- Job: inside an oil separator vessel, keep the incoming air and oil from going straight to the outlet. The mixture must swirl down outside this part before the air can rise through it.
- Heights are from the upper rim of the vessel's shell, which is 265 mm inside.
- It hangs on the axis from the top head, whose underside is a sphere of 273 mm radius with its centre at −207.5. The outlet in the head is 70 mm wide.
- The inlet pipe, 50 mm outside, lies level at −57, its axis 95 mm from the vessel's.
- A 28 mm oil tube passes down inside, 16 mm off the axis.
- Oil stands no higher than −161.
- Pressure is the same on both sides. Hot oil mist, up to 115 °C.
- 800 vessels a year, one in each.

A round wall between inlet and outlet does the job, and with equal pressure on both sides it carries little more than its own weight. Plain S235 tube, 114.3 × 3 mm, sawn to 190 mm, is enough. It stays unpainted in the oil.

The outside leaves 70 − 57 = 13 mm to the inlet pipe and a ring 75 mm wide to the shell for the swirl. The inside, 108 mm, surrounds the outlet and clears the oil tube.

The top end meets the head at +59, so the foot hangs at −131. That is 49 mm below the inlet pipe's underside, so the mixture cannot cut across. It is also 30 mm above the highest oil: the air turns in through π × 108 × 30 = 10,200 mm², more than the tube's own 9,200.

Because tube and head share an axis, a square saw cut touches the dished underside all round, ready for welding.

The part in build123d (millimetres):

```python
"""Vessel shroud. Hangs from the top head, round its outlet: the mixture must swirl down round it, and drops its oil before it turns up.

z = 0 is the end that meets the head, 59 mm above the shell's upper rim; z points down in the vessel.
"""

import math
from build123d import *

RIGHT = (1, 0, 0)
FRONT = (0, 1, 0)
UP = (0, 0, 1)
CENTRE = (0, 0)
SHROUD = (114.3, 3, 190)


def across(axis, at=0):
    """The sketch plane at that height, and the way in which heights rise."""
    if isinstance(axis, Plane):
        return axis.offset(at), axis.z_dir
    plane, way = {"x": (Plane.YZ, RIGHT), "y": (Plane.XZ, FRONT), "z": (Plane.XY, UP)}[axis]
    return Plane(origin=Vector(way) * at, x_dir=plane.x_dir, z_dir=plane.z_dir), Vector(way)


def rounded_path(points, radii, close=False):
    """Straight lines through the points, with a tangent arc at each corner that has a radius. A negative one is a chamfer."""
    points, stations = [Vector(p) for p in points], []
    for k, (corner, radius) in enumerate(zip(points, radii)):
        if not radius or not close and k in (0, len(points) - 1):
            stations.append((corner,))
            continue
        back, on = (points[k - 1] - corner).normalized(), (points[(k + 1) % len(points)] - corner).normalized()
        if radius < 0:
            stations += [(corner - back * radius,), (corner - on * radius,)]
            continue
        half = math.radians(back.get_angle(on)) / 2
        crown = corner + (back + on).normalized() * (radius / math.sin(half) - radius)
        stations.append((corner + back * (radius / math.tan(half)), crown, corner + on * (radius / math.tan(half))))
    edges = []
    for k, here in enumerate(stations):
        if len(here) == 3:
            edges.append(Edge.make_three_point_arc(*here))
        there = stations[(k + 1) % len(stations)]
        if (close or k + 1 < len(stations)) and (there[0] - here[-1]).length > 1e-6:
            edges.append(Edge.make_line(here[-1], there[0]))
    return Wire(edges)


def outline_face(outline):
    """A face from corners (u, v) or (u, v, radius)."""
    return Face(rounded_path([p[:2] for p in outline], [p[2] if len(p) > 2 else 0 for p in outline], close=True))


def rect(u0, u1, v0, v1, radius=0):
    return [(u0, v0, radius), (u1, v0, radius), (u1, v1, radius), (u0, v1, radius)]


def turned(profile, axis="z", centre=CENTRE, mode=Mode.ADD):
    """A profile of (radius, height) or (radius, height, fillet), revolved."""
    plane, way = across(axis)
    origin = plane.from_local_coords(centre)
    half = Plane(origin=origin, x_dir=plane.x_dir, z_dir=plane.x_dir.cross(way))
    revolve(half * outline_face(profile), Axis(origin, way), mode=mode)


def ring(outside, inside, length, edge=0):
    with BuildPart() as piece:
        turned(rect(inside / 2, outside / 2, 0, length, -edge))
    return piece.part


d, wall, length = SHROUD

result = ring(d, d - 2 * wall, length)
```
